This link pushes one pole's moving contact shut from the breaker's common shaft. The shaft's side is earthed metal within reach of the operator's mechanism; the contact's side lies next to parts at 690 V.

- Pins of 8 mm at both ends, 44 mm apart.
- At the shaft end it runs between two arms with 8.4 mm between them; at the contact end, between two lugs with the same gap.
- On its way it passes through a slot 9 mm wide in the housing.
- Thrust: 750 N while closed, and an estimated 6.5 kN for a few milliseconds at a fault's peak.
- It must insulate along its length for 12 kV impulse, and stand hot gas in traces.
- 10,000 operations, pins greased.
- 9,000 a year.

A steel link would bring earthed metal right up to the live contacts, so the link itself has to insulate. Glass-epoxy G10 does that and bears load at a pin without a bush. Between the two bores lie 44 − 8 = 36 mm of laminate.

I make it 8 mm thick, to run between the arms with 0.2 mm on each side. At the fault's peak the pin then presses with 6,500 / (8 × 8) = 102 MPa, which is high but brief; in normal service it is 12 MPa. The outline is a plain bar 15 mm wide with round ends, leaving 3.5 mm round each eye. That suits a link that is mainly pushed.

Plate as pressed can be more than 0.5 mm off at this thickness, and the arms leave only 8.4 − 8 = 0.4 mm in all. So the plate is ordered sanded to 8 ± 0.1 mm, which keeps at least 0.15 mm on each side, and we need to machine no face ourselves. Both eyes are reamed and the outline is milled in one holding, which keeps the 44 mm true without a mould.

The model, in OpenSCAD:

```openscad
// Coupler.

$fn = 96;

PIN_D = 8;
COUPLER_L = 44;
WIDTH = 15;
THICKNESS = 8;
eps = 0.01;

module discs(diameter) {
    for (y = [0, COUPLER_L])
        translate([y, 0])
            circle(d = diameter);
}

// Two circles and their tangents: the link's outline.
module slot(width) {
    hull()
        discs(width);
}

// Drawn in y, z and extruded along x.
rotate([90, 0, 90])
    difference() {
        linear_extrude(THICKNESS, center = true)
            slot(WIDTH);
        linear_extrude(THICKNESS + 2 * eps, center = true)
            discs(PIN_D);
    }
```
